- Joins a glove's hand strap to the flat metal hook that closes it at the index finger's edge of the hand. One loop stays on the hook; the other is slipped on and off by the wearer's helper.
- Datum: the centre of the hook's bar.
- Bars: one 2 mm wide, one 3.3 mm wide, both 1.2 mm thick. The same loop must suit both.
- Barb at the open end of the 3.3 mm bar: 5.2 mm wide, 1.2 mm thick. The removable loop must slip over it.
- Clear slot beside the bars: 3.2 and 4.2 mm; its straight length is 15.2 mm on the permanent side.
- Strap: 15 mm wide, sewn to this part.
- Load: a strap drawn tight by hand, taken as 30 N.
- Worn against clothing, bent often, must not scratch.
- 40 a year.

The loop has to swing on the bar and lie flat where it is sewn, so I fold it from 1 mm webbing. Cut to length and stitched, it needs no tool.

At 15 mm it is as wide as the strap and just fits the 15.2 mm slot. Two legs of 15 × 1 mm share the 30 N, only 1 N/mm².

The fold has an inner radius of 1.6 mm. The narrow bar turns freely in it. The wide bar's corners stand 1.76 mm from its centre, so they press slightly into the cloth; I accept that to keep one loop for both sides.

From the fold, two legs of 11 mm close toward each other by 8° each. Their inner faces end about 0.1 mm apart, ready for the seam. The seam takes only the last 5 mm of the legs. That leaves 5.5 + 2 × 6 = 17.5 mm round the inside, and the barb measures 2 × (5.2 + 1.2) = 12.8 mm round, so the loop slips over it.

CAD program (CadQuery, mm):

```python
"""Strap loop. Webbing folded round a bar of the hook; the bar runs along z and the legs toward x."""

import math
import cadquery as cq

CLOTH = 1
STRAP_W = 15
LOOP_R = 1.6
LOOP_LEG = 11
LOOP_CLOSE = math.floor(math.degrees(math.atan(LOOP_R / LOOP_LEG)))


def upper_leg(r):
    """Start (at the fold) and end of the upper leg's line, for a fold of radius r."""
    a = math.radians(LOOP_CLOSE)
    x, y = r * math.sin(a), r * math.cos(a)
    return (x, y), (x + LOOP_LEG * math.cos(a), y - LOOP_LEG * math.sin(a))


(xi, yi), (xi_end, yi_end) = upper_leg(LOOP_R)
(xo, yo), (xo_end, yo_end) = upper_leg(LOOP_R + CLOTH)

loop = (
    cq.Workplane("XY")
    .moveTo(xo_end, yo_end)
    .lineTo(xo, yo)
    .threePointArc((-(LOOP_R + CLOTH), 0), (xo, -yo))
    .lineTo(xo_end, -yo_end)
    .lineTo(xi_end, -yi_end)
    .lineTo(xi, -yi)
    .threePointArc((-LOOP_R, 0), (xi, yi))
    .lineTo(xi_end, yi_end)
    .close()
    .extrude(STRAP_W)
)

result = loop
```
